A drone's lower motor hangs under each corner of the frame, and needs a seat between itself and the corner block. Forty a year.

All positions are from the motor's axis:
- Block above: 36 x 44 mm with 4.5 mm corners, and a 25 mm square window in its middle. M3 bolts pass at (±13.5, ±17.5).
- Motor below: base 35 mm across, with four M3 threads 5.5 mm deep on a 25 mm circle, at 45° to the block's sides. Its screws, M3 x 6, go in from above.
- A frame tube crosses the window 3 mm above the block's lower face; the screw heads are 1.65 mm high.
- The shaft's end and clip lie 0.4 mm inside the motor's face, within 6 mm across.
- Thrust is 17 N upward, and torque 0.5 N m at peak.

Everything here is a flat profile, so the plate is laser-cut 7075-T6, tumbled and anodised. It follows the block's 36 x 44 mm outline, and nothing projects into the air stream.

At 2 mm thick it leaves 4 mm of each M3 x 6 screw in the motor's 5.5 mm thread, so the screws cannot bottom. Their heads keep 1.35 mm from the tube above.

Thrust presses the motor up against the plate. The base overlaps the sides of the block's window, so the force passes straight into the block and hardly bends the sheet. Peak torque puts 0.5 / 0.0125 = 40 N on the screw circle, or 10 N a screw.

A 16 mm hole in the middle keeps the plate off the shaft's end and clip. It leaves 2.8 mm of metal to each motor screw's hole.

CAD program (FreeCAD, mm):

```python
"""Motor plate."""

import math

import FreeCAD as App
import Part
from FreeCAD import Vector

CLEAR_M3 = 3.4
BLOCK_X = 36
BLOCK_Y = 44
BLOCK_R = 4.5
BLOCK_BOLT_X, BLOCK_BOLT_Y = 13.5, 17.5
MOTOR_PLATE_T = 2
MOTOR_PCD = 25
MOTOR_RELIEF = 16
CORNERS = [(1, 1), (-1, 1), (-1, -1), (1, -1)]  # front right, front left, rear left, rear right


def polar(radius, angle):
    return radius * math.cos(math.radians(angle)), radius * math.sin(math.radians(angle))


def four(width, length, y=0):
    """The corners of a rectangle that is centred on the line x = 0."""
    return [(sx * width / 2, y + sy * length / 2) for sx, sy in CORNERS]


def bolt_circle(pcd):
    return [polar(pcd / 2, 45 + 90 * k) for k in range(4)]


BLOCK_BOLTS = four(2 * BLOCK_BOLT_X, 2 * BLOCK_BOLT_Y)

plate = Part.makeBox(BLOCK_X, BLOCK_Y, MOTOR_PLATE_T, Vector(-BLOCK_X / 2, -BLOCK_Y / 2, 0))
upright = [e for e in plate.Edges if e.BoundBox.ZLength > MOTOR_PLATE_T / 2]
plate = plate.makeFillet(BLOCK_R, upright)

holes = [Part.makeCylinder(MOTOR_RELIEF / 2, MOTOR_PLATE_T + 2, Vector(0, 0, -1))]
for x, y in BLOCK_BOLTS + bolt_circle(MOTOR_PCD):
    holes.append(Part.makeCylinder(CLEAR_M3 / 2, MOTOR_PLATE_T + 2, Vector(x, y, -1)))

result = plate.cut(holes)
Part.show(result)
```
